This bracket anchors the rear end of an electric actuator that raises a mower's cutting deck. It stands on the machine's left rear leg, left as seen from the front. One per machine, 300 a year.

Datum: the middle of the upper outer edge of the leg's web.
- The leg is a channel of 4 mm steel, 58 mm wide fore and aft. Its corners have 8 mm outside radii, so the web is flat over the middle 42 mm. Its web runs down from the datum, leaning outward at 17 degrees.
- The actuator's pin is an M10 bolt, horizontal and across the machine. Its centre is 75 mm forward, 116 mm up and 3.3 mm outboard of the datum.
- The actuator's end is a fork with a 9 mm slot, centred on that outboard position. It must swing a few degrees.
- Load: 3,000 N along the machine, either way, when the actuator stalls.
- Weather, vibration and washing.

The actuator pushes along the machine, so a plate standing in that direction takes the force edgewise, where it is stiff. The fork's 9 mm slot suits 8 mm plate with 0.5 mm free on each side. I use S235, laser cut, with one 17 degree bend so that the foot lies flat on the leaning web.

The foot laps 43 mm down the leg for its welds and is 50 mm wide, inside the leg's 58. Its side edges stand 4 mm out over the leg's rounded corners, where the welds must fill a gap of about 1 mm. From the foot the plate slants forward to a 10.5 mm hole for the bolt. Because the pin lies in the plane of the plate, the push doesn't twist it.

The most loaded section lies just above the bend and is about 41 mm across. There 3,000 N × 78 mm / (8 × 41² / 6) gives about 104 MPa, under half of yield. A 20 mm radius eases the inner corner at that place.

The part in build123d (millimetres):

```python
"""Left post, where it stands in the machine: x to the right as seen from the front, y to the rear, z up from the floor. The brief's datum lies at (-386.7, 401, 340.3)."""

import math
from build123d import *

def polar(radius, angle, about=(0, 0)):
    return about[0] + radius * math.cos(math.radians(angle)), about[1] + radius * math.sin(math.radians(angle))


TUBE = 50
RAIL_X = 354
RAIL_OUT = RAIL_X + TUBE / 2
LEG_T = 4
LEG_LEAN = 17
LEG_TOP_Z = 338
LEG_CREST = polar(2 * LEG_T, LEG_LEAN, (RAIL_OUT, LEG_TOP_Z))  # x, z of the web's upper outer edge
TRACK_X = 520
CRANK_X = 390
CASE_PIN = (326, 456)
POST_T, POST_FOOT_Y, POST_LAP, POST_HOLE = 8, (376, 426), 45, 10.5


def outline(plane, points):
    """A closed outline; a third number in a point rounds that corner."""
    with BuildSketch(plane) as face:
        with BuildLine():
            Polyline(*[p[:2] for p in points], close=True)
        make_face()
        for p in points:
            if len(p) == 3:
                fillet(face.vertices().sort_by_distance((p[0], p[1], 0))[0], p[2])
    return face.sketch


def folded(plane, points, t, radius):
    """The section of a folded sheet whose metal lies to the left of the points."""
    ways = [(Vector(*b) - Vector(*a)).normalized() for a, b in zip(points, points[1:])]
    near, far = [], []
    for p, a, b in zip(points, [ways[0], *ways], [*ways, ways[-1]]):
        q = Vector(*p) + Vector(-a.Y - b.Y, a.X + b.X) * (t / (1 + a.dot(b)))
        turn = a.cross(b).Z
        near.append((*p, radius + t * (turn > 0)) if abs(turn) > 1e-6 else p)
        far.append((q.X, q.Y, radius + t * (turn < 0)) if abs(turn) > 1e-6 else (q.X, q.Y))
    return outline(plane, near + far[::-1])


def side_view(x):
    """Sketch plane across x, with y to the right and z up."""
    return Plane.YZ.offset(x)


def make_right_post():
    """Carries the actuator's rear pin; its foot is lapped on the rear leg's web."""
    inner, (front, rear), (y, z) = CRANK_X - POST_T / 2, POST_FOOT_Y, CASE_PIN
    knee = (inner, LEG_CREST[1] + (LEG_CREST[0] - inner) / math.tan(math.radians(LEG_LEAN)))
    low = knee[1] - POST_LAP - 5
    with BuildPart() as post:
        extrude(folded(Plane.XZ.offset(-rear - 5), [(inner, z + 30), knee, polar(POST_LAP, LEG_LEAN - 90, knee)], POST_T, POST_T + 2), amount=rear - y + 45)
        extrude(outline(Plane.YZ, [(front, low), (rear, low), (rear, knee[1] + 28, 20), (y + 10, z + 15, 14), (y - 29, z + 15, 15), (front, knee[1] + 22, 20)]), amount=TRACK_X, mode=Mode.INTERSECT)
        with Locations(side_view(CRANK_X)), Locations(CASE_PIN):
            Hole(POST_HOLE / 2)
    return post.part


with BuildPart() as post:
    mirror(make_right_post(), Plane.YZ)

result = post.part
```
